- Soft lip behind the inlet of a floor robot. It keeps dust from escaping to the rear. The robot drives toward -x at 0.25 m/s.
- Datum: the floor under the body's centre; x to the rear, z up.
- The body's underside is at z = 12 and steps down to z = 9 behind the lip. The step runs at x = 5.8 to y = ±39 (corner radius 15), then forward and outward at 37.5° to the centre line. That is its root at z = 12; its wall leans back 20°, to x = 6.9 at z = 9.
- These heights are with the mop on. With it off, the body sits 0.6 mm lower at the lip.
- Inlet to keep open: x -18.5 to -6, y ±30.
- Holes for 2.2 mm screws at (-0.5, 0), (-0.5, ±31), (-24.2, ±53.3).
- A thin metal facing goes under the lip on the same screws. Its rear edge runs 1.5 ahead of the step, out to x = -36.8.
- Side brushes sweep a radius of 71 round (-83.5, ±84) at floor level.
- Less than 1 mm of gap to a hard floor, without rubbing.
- 200,000 a year.

The lip has to bend over crumbs and rug edges and spring back, so I mould it in TPE, as one piece with its own foot.

The foot is 3 mm thick. It is as deep as the step, so the floor behind it continues at the same height, after a groove 1.2 mm wide where the step's wall leans away. It starts 0.1 mm ahead of the step's root and ends at x = -6, level with the inlet's rear edge. Five 2.5 mm holes take the screws.

The blade hangs from the foot's rear edge to 0.8 mm above the floor: close enough to hold dust back, clear enough not to drag. With the mop off, only 0.2 mm is left. That still clears a flat floor as drawn, but the tolerances of wheels, arms and blade can use it up. So the first samples must be run without the mop; if the blade rubs, those 0.2 mm are gone, and it must get shorter until they are there again. With the mop on, the body stands 0.6 mm higher, so the gap is then 0.8 mm, still less than 1 mm. It is 1.25 mm thick at the root and about 1 mm at the tip, since both faces are drafted. Its front face lies 0.15 mm behind the facing's edge, so the metal doesn't push it.

The foot follows the facing to x = -36.8, but the blade stops at x = -14. There it passes the brushes' sweep by more than 4 mm; carried on to the tips, it would stand in it.

The model, in build123d:

```python
"""Scraper lip."""

import math
from build123d import *

DRAFT = 1.0
SMALL_CLEAR = 2.5
NOSE_Z = 12
SCRAPER_X = 4.3
SCRAPER_TIP = (-36.8, 70)
SCRAPER_WING = 37.5
SCRAPER_W = 10.3
LIP_T = 3
SCRAPER_SCREWS = [(-24.2, -53.3), (-0.5, -31), (-0.5, 0), (-0.5, 31), (-24.2, 53.3)]


def both(half):
    """Points of the right side, and their mirror images on the left."""
    return half + [(p[0], -p[1], *p[2:]) for p in reversed(half)]


def outline(corners):
    """A sketch through corners (x, y) or (x, y, radius)."""
    area = sum(a[0] * b[1] - b[0] * a[1] for a, b in zip(corners, corners[1:] + corners[:1]))
    face = Face(Wire.make_polygon([c[:2] for c in (corners if area > 0 else corners[::-1])]))
    return rounded(face, [c for c in corners if len(c) > 2 and c[2]])


def rounded(sketch, corners):
    face = sketch.faces()[0]
    for x, y, r in corners:
        face = face.fillet_2d(r, [min(face.vertices(), key=lambda v: math.hypot(v.X - x, v.Y - y))])
    return face


def disc(at, d):
    return Face(Wire.make_circle(d / 2, Plane((at[0], at[1], 0))))


def prisms(sketches, z0, z1, draft=DRAFT, true_at=None):
    """Extrusions from z0 to z1 that narrow toward z1 by the draft; they have the sketch's size at z0 or true_at."""
    solids = []
    for face in [f for s in (sketches if isinstance(sketches, list) else [sketches]) for f in s.faces()]:
        solid = Solid.extrude(Pos(0, 0, z0) * face, (0, 0, z1 - z0))
        if draft:
            neutral = Plane((0, 0, z0 if true_at is None else true_at), z_dir=(0, 0, z1 - z0))
            solid = solid.draft([f for f in solid.faces() if abs(f.normal_at().Z) < 1e-6], neutral, draft)
        solids.append(solid)
    return solids


def pad(sketches, z0, z1, draft=DRAFT):
    add(prisms(sketches, z0, z1, draft))


def cones(places, d, z0, z1, draft=DRAFT, true_at=None):
    return prisms([disc(at, d) for at in places], z0, z1, draft, true_at)


def cut(*features):
    add([solid for feature in features for solid in feature], mode=Mode.SUBTRACT)


def holes(places, d, z0, z1, draft=0):
    cut(cones(places, d, z0, z1, draft))


def scraper_line(inset, tip_x=SCRAPER_TIP[0]):
    """The metal facing's rear edge, moved forward by inset: its knee and its tip on the right side."""
    slope, wing = math.tan(math.radians(SCRAPER_WING)), math.cos(math.radians(SCRAPER_WING))
    y = lambda x: SCRAPER_TIP[1] - inset / wing - (x - SCRAPER_TIP[0]) * slope
    return (SCRAPER_X - inset, y(SCRAPER_X - inset)), (tip_x, y(tip_x))


def scraper_corners(rear=0, front=SCRAPER_W, tip_x=SCRAPER_TIP[0], ends=(0.6, 2)):
    (knee, tip), (inner_knee, inner_tip) = scraper_line(rear, tip_x), scraper_line(front, tip_x)
    half = [(*knee, 14 - rear), (*tip, ends[0]), (*inner_tip, ends[1]), (*inner_knee, 14 - front)]
    return both(half)


with BuildPart() as lip:
    pad(outline(scraper_corners(-1.4)), NOSE_Z, NOSE_Z - LIP_T, 0)
    pad(outline(scraper_corners(-1.4, -0.15, -14, (0, 0))), NOSE_Z - LIP_T, 0.8)  # the blade ends short of the brushes
    holes(SCRAPER_SCREWS, SMALL_CLEAR, NOSE_Z, NOSE_Z - LIP_T)

result = lip.part
```
